A small blower sucks plastic chips out of a granulator. Its casing hangs on the side of the machine by one plate, which is also the casing's inlet wall. From the impeller's axis, y back and z up, in mm:

- The plate lies flat against the deck's upright rim, which has M6 threads at y = ±160, z = -149.
- Higher up, two brackets take M8 studs at y = ±135, z = 95.
- A suction pipe, 100 outside and 96 inside, joins it on the axis.
- The spiral casing wall is welded to its other face. It reaches 198 to the front, 162 to the rear and above, and 183 below.
- The outlet's flange lies on its upper edge at z = 130, from y = -206 to -97.
- Room: y = -210 to 200, z = -186 to 176.
- The blower weighs roughly 25 kg, centred 100 out from the plate.
- 150 a year.

One laser-cut plate of 5 mm S235 serves as casing wall and mounting flange, which saves a separate mounting plate.

Its outline follows the spiral with a margin for the weld and steps down to z = 130 at the front, where the outlet's flange lies. The upper rear corner is rounded by 150, along the spiral. The lower corners are kept nearly square, with a radius of 10, although the spiral doesn't need them: the screws to the deck's rim sit there, outside the casing wall, where a key reaches them.

The inlet hole is 96, the pipe's inside. The pipe butts against the face and is welded round, so chips meet no step.

The weight tips the blower outward by 245 N x 0.1 m = 25 N·m. Over the 244 between the screws and the studs above, that is a pull of about 100 N. The studs are welded on, so no holes or screw heads reach into the air path.

The model, in CadQuery:

```python
"""Blower back."""

from math import asin, cos, degrees, radians
import cadquery as cq

SIDES = (-1, 1)
CLEAR = {4: 4.5, 5: 5.5, 6: 6.6, 8: 9, 10: 11, 12: 13.5, 16: 17.5}  # ISO 273 clearance holes

SHEET = 2
PLATE = 5
BLOWER_Z = 309
PIPE_D = 100
SCROLL_R = 160
SCROLL_GROWTH = 18
THROAT_Z = 130
SCROLL_TONGUE = 180 - degrees(asin(THROAT_Z / (SCROLL_R + SHEET)))
BLOWER_HOLES = [(side * 160, 160 - BLOWER_Z) for side in SIDES]


def volute_plate(foot):
    front, rear = -SCROLL_R - 2 * SCROLL_GROWTH - 8, SCROLL_R + 16
    bottom, top, tongue = -SCROLL_R - SCROLL_GROWTH - 7, SCROLL_R + 10, (SCROLL_R + SHEET) * cos(radians(SCROLL_TONGUE))
    plate = (
        cq.Workplane("YZ", origin=(-PLATE, 0, 0))
        .polyline([(front, THROAT_Z), (front, bottom), (rear, bottom), (rear, top), (tongue + 20, top), (tongue, THROAT_Z)])
        .close()
        .extrude(PLATE)
    )
    for y, z, radius in [(front, bottom, foot), (rear, bottom, foot), (rear, top, 150), (tongue + 20, top, 30)]:
        plate = plate.edges("|X").edges(cq.selectors.NearestToPointSelector((-PLATE / 2, y, z))).fillet(radius)
    return plate


part = volute_plate(10)
part = part.cut(cq.Workplane("YZ", origin=(-PLATE, 0, 0)).circle(PIPE_D / 2 - SHEET).extrude(PLATE))
part = part.cut(cq.Workplane("YZ", origin=(-PLATE, 0, 0)).pushPoints(BLOWER_HOLES).circle(CLEAR[6] / 2).extrude(PLATE))

result = part
```
